A 12.5 kg battery, 172 mm long, 330 wide and 215 high, rides across a sweeping robot between two 25 mm square cross tubes at different heights, and needs something to stand on, 20 times a year. From the rear tube's top face and centreline, the battery's middle is 104 mm ahead, and the front tube's front face is 217.5 ahead with its top 63 below; M5 threads wait in the rear tube's top at 10 and 130 mm either side of the middle, and in the front tube's front face at 130 either side, 75.5 below. A hold-down strap shares the rear threads at 10 mm and needs two more M5 threads 208 mm ahead; allow for knocks of 3 g, or 370 N.

One bent sheet can bridge both heights: a deck lies on the rear tube, and a leg folds down over the front tube's front face. That saves a bracket and a weld.

The battery's 370 N over a 217.5 mm span bends the deck with 12 N m. Two openings of 120 × 110 mm lighten it and leave 116 mm of width. In 3 mm aluminium that makes 70 MPa even without the lips, under half of what 5052-H32 stands before it yields.

Side lips rise 22 mm above the deck and leave the battery 3 mm of play on each side. The leg is cut away in the middle, which leaves two feet, each with one M5 hole.

The strap's front threads are clinch nuts. Their holes end about 3 mm from the leg's bend, which would pull them out of round, so they are drilled after bending.

CAD program (CadQuery, mm):

```python
"""Battery tray. X runs forward from the robot's rear face, Y to its left, Z up from the floor: the rear tube's centreline is at X = 320, its top face at Z = 311.5."""

import cadquery as cq

SIDES = (-1, 1)  # right, left

CLEAR = {3: 3.4, 4: 4.5, 5: 5.5, 6: 6.6, 8: 9}
CLINCH_HOLE = {3: 4.2, 4: 5.4, 5: 6.4, 6: 8.7}
DECK_Z = 250
SKIN = 1.5
EYE_X = 320
TUBE = 25
HALF = TUBE / 2
RAIL_TOP = DECK_Z - SKIN
RAIL_Z = RAIL_TOP - HALF
RAIL_UNDER = RAIL_TOP - TUBE
UPPER_Z = 299
UPPER_TOP = UPPER_Z + HALF
AXLE_X = 620
CROSS_X = (AXLE_X - 95, AXLE_X + 95)
BATTERY_X = 424
BATTERY_W = 330
TRAY_T = 3
TRAY_LIP = 25
STRAP_W = 40
BATTERY_Z, TRAY_FRONT = UPPER_TOP + TRAY_T, CROSS_X[0] + HALF
TRAY_LEG_SCREWS = [(side * 130, RAIL_Z) for side in SIDES]
STRAP_SCREWS = [(2 * BATTERY_X - EYE_X, side * STRAP_W / 4) for side in SIDES]
HOOP_NUTS = [(EYE_X, side * y) for side in SIDES for y in (130, STRAP_W / 4)]

half, rear = BATTERY_W / 2 + TRAY_T, EYE_X - HALF
leg_end = RAIL_UNDER + 2

# Floor and front leg, folded from one sheet
leg_width = 2 * (half - 2 * TRAY_T)
leg = (
    cq.Workplane("XY", origin=(rear, 0, leg_end))
    .box(TRAY_FRONT + TRAY_T - rear, leg_width, BATTERY_Z - leg_end, centered=(False, True, False))
    .edges("|Y and >X and >Z")
    .fillet(2 * TRAY_T)
    .cut(
        cq.Workplane("XY", origin=(rear, 0, leg_end))
        .box(TRAY_FRONT - rear, leg_width, UPPER_TOP - leg_end, centered=(False, True, False))
        .edges("|Y and >X and >Z")
        .fillet(TRAY_T)
    )
)

# Floor and side lips
pan_length = TRAY_FRONT - 2 * TRAY_T - rear
pan = (
    cq.Workplane("XY", origin=(rear, 0, UPPER_TOP))
    .box(pan_length, 2 * (half + TRAY_T), TRAY_LIP, centered=(False, True, False))
    .edges("|X and <Z")
    .fillet(2 * TRAY_T)
    .cut(
        cq.Workplane("XY", origin=(rear, 0, BATTERY_Z))
        .box(pan_length, 2 * half, TRAY_LIP, centered=(False, True, False))
        .edges("|X and <Z")
        .fillet(TRAY_T)
    )
)

# Windows in the floor and the leg
floor_windows = (
    cq.Workplane("XY", origin=(BATTERY_X, 0, UPPER_TOP))
    .pushPoints([(0, side * 80) for side in SIDES])
    .rect(120, 110)
    .extrude(TRAY_T)
    .edges("|Z")
    .fillet(15)
)
leg_window = (
    cq.Workplane("XY", origin=(TRAY_FRONT, 0, 0))
    .box(TRAY_T, 210, UPPER_TOP - 30, centered=(False, True, False))
    .edges("|X")
    .fillet(15)
)

# Screw holes
floor = cq.Workplane("XY", origin=(0, 0, UPPER_TOP))
hoop_holes = floor.pushPoints(HOOP_NUTS).circle(CLEAR[5] / 2).extrude(TRAY_T)
strap_holes = floor.pushPoints(STRAP_SCREWS).circle(CLINCH_HOLE[5] / 2).extrude(TRAY_T)
leg_holes = (
    cq.Workplane("YZ", origin=(TRAY_FRONT, 0, 0))
    .pushPoints(TRAY_LEG_SCREWS)
    .circle(CLEAR[5] / 2)
    .extrude(TRAY_T)
)

result = (
    leg.union(pan)
    .cut(floor_windows)
    .cut(leg_window)
    .cut(hoop_holes)
    .cut(strap_holes)
    .cut(leg_holes)
)
```
